A model excavator's undercarriage has a hollow X-shaped centre frame. This wall closes the front of its left front leg. Datum: slewing axis, x forward, y left, heights from the belly plate's top face.
- Rear end: meets a steel drum of 101 mm outside diameter, about 29 degrees left of straight ahead.
- Below: stands on the belly plate, whose front edge runs from (44, 22) by (74, 49.5) to (116.5, 73.4).
- Above: meets the deck's underside, 23.6 mm up and level as far as y = 52, then falling 19 degrees outward.
- Front end: reaches the track frame's side wall at y = 75, behind a cross plate at x = 116.5.
- Load: 98 N upward at (120, 95), when the 20 kg machine stands on two diagonal track ends.
- Damp soil and gravel. 300 a year.

The wall has to follow a belly edge with one corner in it and a deck with one fold in it. I put both changes in the same place. A single 13 degree bend at (73, 51) lies almost under the deck's fold, so the top edge is two straight lines: level to the bend, then falling from 23.6 to 15.6 mm at the outer end. One laser-cut strip with one bend does it, and leaves no joint to weld halfway along the leg.

S235 of 1.9 mm welds readily to drum, deck and belly. The load acts about 104 mm from the drum end, which makes 98 x 0.104 = 10.2 N m. On a section of 1.9 x 23.6 mm that is 58 MPa, with no help counted from deck and belly. The wall is lowest at its outer end, where the lever is only about 20 mm. The bend's inside radius equals the sheet's thickness.

The part in build123d (millimetres):

```python
"""Front leg wall left."""

from functools import cache
from math import cos, dist, radians, sin, tan
from build123d import *

SHEET = 1.9
PLATE = 3.04
GAUGE = 190
DECK_Z = 67
DECK_KNEE = 52
DECK_FALL = 19
DECK_UNDER = DECK_Z - PLATE
DRUM_D, BELLY_Z = 101, 38.5
WALL_Z = BELLY_Z + SHEET
LEG_ANGLE = 29
LEG_KNEE = (73, 51)
FRAME_FRONT = 116.5
FRAME_HALF = 20
INNER_WALL_Y = GAUGE / 2 - FRAME_HALF


def polar(radius, angle):
    return radius * cos(radians(angle)), radius * sin(radians(angle))


def outline(*corners):
    """A polygon; a corner (x, y, radius) is rounded."""
    with BuildSketch() as sketch:
        with BuildLine():
            Polyline([c[:2] for c in corners], close=True)
        make_face()
        for x, y, radius in (c for c in corners if len(c) == 3):
            fillet(sketch.vertices().sort_by_distance((x, y, 0))[0], radius)
    face = sketch.face()
    return face if face.normal_at().Z > 0 else -face


def bent_section(points, radius, thickness, side):
    """The section of a bent sheet: one of its faces runs through the points."""
    with BuildSketch() as sketch:
        with BuildLine():
            FilletPolyline(points, radius=radius)
            offset(amount=thickness, side=side, kind=Kind.ARC)
        make_face()
    return sketch.sketch


def deck_under(y):
    return DECK_UNDER - max(y - DECK_KNEE, 0) * tan(radians(DECK_FALL))


FRONT_LEG = [polar(DRUM_D / 2, LEG_ANGLE), LEG_KNEE, (FRAME_FRONT - 1, INNER_WALL_Y)]  # the walls' inner faces
WALL_H, WALL_END_H = DECK_UNDER - WALL_Z, deck_under(INNER_WALL_Y) - WALL_Z


@cache
def make_front_leg_wall_left():
    reach = dist(*FRONT_LEG[1:])
    way = Vector(*FRONT_LEG[2]) - Vector(*LEG_KNEE)
    with BuildPart() as part:
        extrude(bent_section(FRONT_LEG, 2 * SHEET, SHEET, Side.RIGHT), WALL_H, dir=(0, 0, 1))
        facet = Plane(origin=LEG_KNEE, x_dir=way, z_dir=way.cross(Vector(0, 0, 1)))
        extrude(facet * outline((0, WALL_H), (reach, WALL_END_H), (reach, WALL_H + 1)), 2 * SHEET, both=True, mode=Mode.SUBTRACT)
    return part.part


result = make_front_leg_wall_left()
```
